- Holds actuator anchors firmly on a right forearm and guides two cords round the back of the elbow.
- Datum: elbow joint; distances run down the forearm.
- Inside: a 3 mm pad, outer radius 41 mm at 150 mm, widening to 53 mm at 27 mm, then curving into the upper arm (49° bend, 60 mm centreline radius).
- Hoop A: centre at 79 mm, 1 mm outside the forearm's axis, inner radius 59 mm, back tilted down 7°; M4 fixings, round the back from outside, at 0° and 180° (10 mm lower) and 86°.
- Hoop B: centre at 131 mm, also 1 mm outside the axis, inner radius 50 mm, tilted 11°; M4 fixings at 31°, 87° and 143° (10 mm higher), and 20 mm forward on its straight outer leg, which leaves the curve at 9°.
- One forward-facing M4 anchor 34 mm in front, 49 mm outside, at 125 mm; 275 N, 8 mm above its face.
- Two 32 mm straps close the front, at 49 mm (slanted 34°) and 103 mm.
- 5 a year.

Eight threaded seats at different angles on a curved, tapered shell would need a mould with many slides. For five a year it is sintered in PA12, where they cost nothing extra.

The wall is 2.5 mm and follows the pad. It is open in front for the arm, and reaches 30 mm above the joint as a cup, so the cords bear on nylon and not on the elbow. The rim is rounded 1.5 mm.

Each hoop seat is a cone, 12.5 mm across at the top and flaring toward 28 mm, with a 5.6 mm hole for a heat-set insert. The forward anchor stands on a 22 mm horn. At its top the bending stress is 275 × 8 / 184 = 12 MPa, low for PA12. The flare, cut flat beside hoop and strap, makes up for most of the growing moment below.

Each strap end loops round a 5 mm bar beside a 2.5 mm slot. All four slots, and the gaps in front of their bars, are 33 mm long, so that the 32 mm webbing lies flat. Shortened by the slant, to 32 × cos 34° + 1 = 27.5 mm, the slanted strap's two would be 4.5 mm narrower than its webbing. Three vents a side open the cup, and 1.5 mm holes let the pad be sewn in.

The part in build123d (millimetres):

```python
"""Forearm shell. The taut cords ride on its cup, which keeps their pull off the point of the elbow.
The origin is the elbow joint; x points to the front, y toward the body and z up the forearm, so distances down it are negative."""

import functools
import math
from collections import namedtuple
from build123d import *

LOW = (Align.CENTER, Align.CENTER, Align.MIN)
HIGH = (Align.CENTER, Align.CENTER, Align.MAX)
FAR = 1000
SHOULDER_AT = (0, -196, 690)
UPPER_ARM = 300
ARM_OUT = 7
ARM_IN = 14
ELBOW_BENT = 49
HANGING = Pos(SHOULDER_AT) * Rot(-ARM_OUT, 0, 0)
UPPER = HANGING * Rot(0, 0, ARM_IN)
FORE = UPPER * Pos(0, 0, -UPPER_ARM) * Rot(0, -ELBOW_BENT, 0)
OTHER_SIDE = Rot(0, 0, 180)
SHELL = 2.5
STITCH_D, STITCH_PITCH, STITCH_EDGE = 1.5, 10, 3.5  # no needle goes through sintered nylon, so each shell has holes for its seam
ARM_R = 50
ELBOW_CURVE = 60
FOREARM_R = 38
FOREARM_END = -150
ELBOW_RUN = ELBOW_CURVE * math.tan(math.radians(ELBOW_BENT / 2))
TAPER = (ARM_R - FOREARM_R) / (-FOREARM_END - ELBOW_RUN)
FORE_PAD_T = 3
CUP_TOP = 30
FORE_SHELL = ((-70, CUP_TOP, 0), (14, CUP_TOP, 10), (18, 8, 10), (30, -10, 8), (10, -46, 12), (31, -80, 12), (31, FOREARM_END, 12), (-70, FOREARM_END, 0))
CUP_SEAM, SEAM_FROM_SIDE, RIM_R = -56, 6, 1.5
VENT_AT, VENT_STEP, VENTS, VENT_SIZE, VENT_SLANT = (-4, 6), (-9, -15), 3, (24, 7), 60
VENT_PANEL, VENT_PANEL_H = (62, 36, 14), 1.5
Strap = namedtuple("Strap", "level slant angle slot")
STRAP_W, NEAR_STRAP, FAR_STRAP = 32, Strap(-49, 34, 18, 47), Strap(-103, 0, 24, 27)
STRAP_SLOT, STRAP_BAR, STRAP_PLAY = 2.5, 5, 0.5
STRIP_W = 32
STRIP_T = 2.5
STRIP_END = 9
Hoop = namedtuple("Hoop", "limb centre tilt radius arc first last screws")
NEAR_STRIP = Hoop(FORE, (0, -1, -79), 7, 59, (0, 180), -30, 230, ((0, -10), (90, 0), (190, -10)))
FAR_STRIP = Hoop(FORE, (0, -1, -131), 11, 50, (9, 145), -50, 130, ((-20, 0), (20, 10), (70, 10), (120, 10)))
BOSS_D, BOSS_ROOT, BOSS_H = 12.5, 28, 15
HORN, HORN_L = Pos(34, -49, -125) * Rot(0, 90, 0), 22
INSERT_D = 5.6
INSERT_LEAD = 0.4
EDGE = 0.3


def block(x=(-FAR, FAR), y=(-FAR, FAR), z=(-FAR, FAR)):
    return Solid.make_box(x[1] - x[0], y[1] - y[0], z[1] - z[0], Plane((x[0], y[0], z[0])))


def outline(corners):
    """A flat face through corners (x, y, radius)."""
    with BuildSketch() as flat:
        with BuildLine():
            Polyline([c[:2] for c in corners], close=True)
        make_face()
        for x, y, radius in corners:
            if radius:
                fillet(flat.vertices().sort_by_distance((x, y, 0))[0], radius)
    return flat.face()


def inset(corners, by):
    """The corners of an outline that lies further in."""
    points = [Vector(c[:2]) for c in corners]
    turn = math.copysign(1, sum(a.cross(b).Z for a, b in zip(points, points[1:] + points[:1])))
    out = []
    for before, p, after, corner in zip(points[-1:] + points, points, points[1:] + points[:1], corners):
        n0, n1 = (Vector(-d.Y, d.X).normalized() * turn for d in (p - before, after - p))
        q = p + (n0 + n1) * (by / (1 + n0.dot(n1)))
        out.append((q.X, q.Y, max(corner[2] - by, 0)))
    return out


def seam(corners, pitch=STITCH_PITCH):
    """Evenly spaced points just inside an outline."""
    line = outline(inset(corners, STITCH_EDGE)).outer_wire()
    count = round(line.length / pitch)
    return line.positions([k / count for k in range(count)])


def on_drum(radius, along, up, laid=None):
    """A place on a cylinder about z: its z points outward, x along the curve, y up."""
    return Rot(0, 0, math.degrees(along / (laid or radius))) * Pos(radius, 0, up) * Plane.YZ.location


@functools.cache
def elbow_form(grow):
    """The outside of the sleeve from the upper arm to the end of the forearm, in the forearm's frame."""
    past = 20
    with BuildPart() as form:
        with Locations((0, 0, -ELBOW_RUN)):
            Cone(FOREARM_R - TAPER * past + grow, ARM_R + grow, past - FOREARM_END - ELBOW_RUN, align=HIGH)
        with BuildSketch(Pos(0, 0, -ELBOW_RUN) * OTHER_SIDE):
            Circle(ARM_R + grow)
        revolve(axis=Axis((ELBOW_CURVE, 0, -ELBOW_RUN), (0, 1, 0)), revolution_arc=ELBOW_BENT)
        with Locations(Rot(0, ELBOW_BENT, 0) * Pos(0, 0, ELBOW_RUN)):
            Cylinder(ARM_R + grow, 160, align=LOW)
    return form.part


def on_facet(side, column, depth):
    """A place across the arm, depth outside the inner face of a facet: x points outward."""
    return Rot(0, 0, -90 - side.angle) * Pos(side.apothem + depth, -column)


def facet(strip, k, column=0, row=0):
    """A place on a strip's outer face, in its limb's frame: z points outward and x toward the fingers."""
    return Pos(0, 0, strip.level + row) * on_facet(strip.facets[k], column, STRIP_T) * Rot(0, 90, 0)


def hoop_plane(strip):
    return Pos(strip.centre) * Rot(0, -strip.tilt, 0)


def rolled_length(strip):
    return math.radians(strip.arc[1] - strip.arc[0]) * (strip.radius + STRIP_T / 2)


def on_hoop(strip, column, depth):
    """A place in a hoop's plane, depth outside its inner face: x points outward."""
    rolled = min(max(column, 0), rolled_length(strip))
    return Rot(0, 0, -90 - strip.arc[0] - math.degrees(rolled / (strip.radius + STRIP_T / 2))) * Pos(strip.radius + depth, rolled - column)


def hoop(strip, column, row):
    """A place on a hoop's outer face, in its limb's frame: z points outward and x toward the fingers."""
    return hoop_plane(strip) * Pos(0, 0, row) * on_hoop(strip, column, STRIP_T) * Rot(0, 90, 0)


def on_strip(strip, *hole):
    return (hoop if isinstance(strip, Hoop) else facet)(strip, *hole)


@functools.cache
def plain_hoop(strip):
    length = rolled_length(strip)
    sides = [[on_hoop(strip, column, depth).position for column in (strip.first - STRIP_END, 0, length / 2, length, strip.last + STRIP_END)] for depth in (0, STRIP_T)]
    with BuildPart() as bar:
        with BuildSketch(hoop_plane(strip)):
            with BuildLine():
                for side in sides:
                    Line(side[:2])
                    ThreePointArc(side[1:4])
                    Line(side[3:])
                for end in (0, -1):
                    Line(sides[0][end], sides[1][end])
            make_face()
        extrude(amount=STRIP_W / 2, both=True)
    return bar.part


def boss_tops(*strips):
    return [on_strip(strip, *screw) * Pos(0, 0, -STRIP_T) for strip in strips for screw in strip.screws]


def bosses(*strips):
    """Low, flared seats under the screws of strips; their tops follow a hoop's curve."""
    with BuildPart() as seats:
        with Locations([top * Pos(0, 0, EDGE * isinstance(strip, Hoop)) for strip in strips for top in boss_tops(strip)]):
            Cone(BOSS_ROOT / 2, BOSS_D / 2, BOSS_H, align=HIGH)
        add([plain_hoop(strip) for strip in strips if isinstance(strip, Hoop)], mode=Mode.SUBTRACT)
    return seats.part


def insert_hole():
    """The hole for a heat-set insert, with its lead-in; it runs down from z = 0."""
    with BuildPart() as hole:
        Cylinder(INSERT_D / 2, BOSS_H, align=HIGH)
        Cone(INSERT_D / 2, INSERT_D / 2 + INSERT_LEAD, INSERT_LEAD, align=HIGH)
        Cylinder(INSERT_D / 2 + INSERT_LEAD, EDGE, align=LOW)
    return hole.part


def forearm_radius(level):
    return FOREARM_R + TAPER * (level - FOREARM_END)


def cup_form(grow):
    """The inside of the forearm shell."""
    return elbow_form(FORE_PAD_T + grow)


def along_strap(strap, start, end, wider=0):
    """The room across a forearm strap, between two distances from the rear wall of its slots."""
    half = STRAP_W / 2 + wider  # the webbing keeps its full width at any slant
    return Pos(forearm_radius(strap.level) + FORE_PAD_T, 0, strap.level) * Rot(0, strap.slant, 0) * block((start - strap.slot, end - strap.slot), z=(-half, half))


def shell_stitches(tops):
    """The seam through shell and pad, round the shell's lower part."""
    first, last = (-math.radians(a) * ARM_R for a in (90 + SEAM_FROM_SIDE, 270 - SEAM_FROM_SIDE))
    places = [on_drum(forearm_radius(p.Y) + FORE_PAD_T + SHELL, p.X, p.Y, ARM_R) for p in seam(((first, CUP_SEAM, 6), (last, CUP_SEAM, 6), (last, FOREARM_END, 6), (first, FOREARM_END, 6)))]
    return [place for place in places if all((place.position - top.position).length > BOSS_H for top in tops)]


def horn():
    """Its flat side lies against the far strip's outer leg, which is screwed to its root."""
    with BuildPart() as boss:
        with Locations(HORN):
            Cone(BOSS_ROOT / 2, BOSS_D / 2, HORN_L, align=HIGH)
        split(bisect_by=Plane(boss_tops(FAR_STRIP)[0]), keep=Keep.BOTTOM)
    return boss.part


tops = [*boss_tops(NEAR_STRIP, FAR_STRIP), HORN]
vents = [(VENT_AT[0] + k * VENT_STEP[0], VENT_AT[1] + k * VENT_STEP[1]) for k in range(VENTS)]
with BuildPart() as panel:
    with BuildSketch(Plane.XZ):
        with Locations(vents[VENTS // 2]):
            RectangleRounded(*VENT_PANEL, rotation=VENT_SLANT)
    extrude(amount=80, both=True)
    add(cup_form(SHELL + VENT_PANEL_H), mode=Mode.INTERSECT)
with BuildPart() as shell:
    add(cup_form(SHELL))
    with BuildSketch(Plane.XZ):
        add(outline(FORE_SHELL))
    extrude(amount=80, both=True, mode=Mode.INTERSECT)
    fillet(shell.edges().filter_by(GeomType.BSPLINE), RIM_R)
    add(panel.part)
    add(bosses(NEAR_STRIP, FAR_STRIP) + horn() - along_strap(FAR_STRAP, 0, ARM_R, STRAP_PLAY))
    with Locations(tops):
        add(insert_hole(), mode=Mode.SUBTRACT)
    with BuildSketch(Plane.XZ):
        with Locations(vents):
            SlotOverall(*VENT_SIZE, rotation=-VENT_SLANT)
    extrude(amount=80, both=True, mode=Mode.SUBTRACT)
    add(cup_form(0), mode=Mode.SUBTRACT)
    for strap in (NEAR_STRAP, FAR_STRAP):
        add([along_strap(strap, 0, STRAP_SLOT, STRAP_PLAY), along_strap(strap, STRAP_SLOT + STRAP_BAR, ARM_R, STRAP_PLAY)], mode=Mode.SUBTRACT)
    with Locations(shell_stitches(tops)):
        Cylinder(STITCH_D / 2, 3 * SHELL, mode=Mode.SUBTRACT)

result = shell.part
```
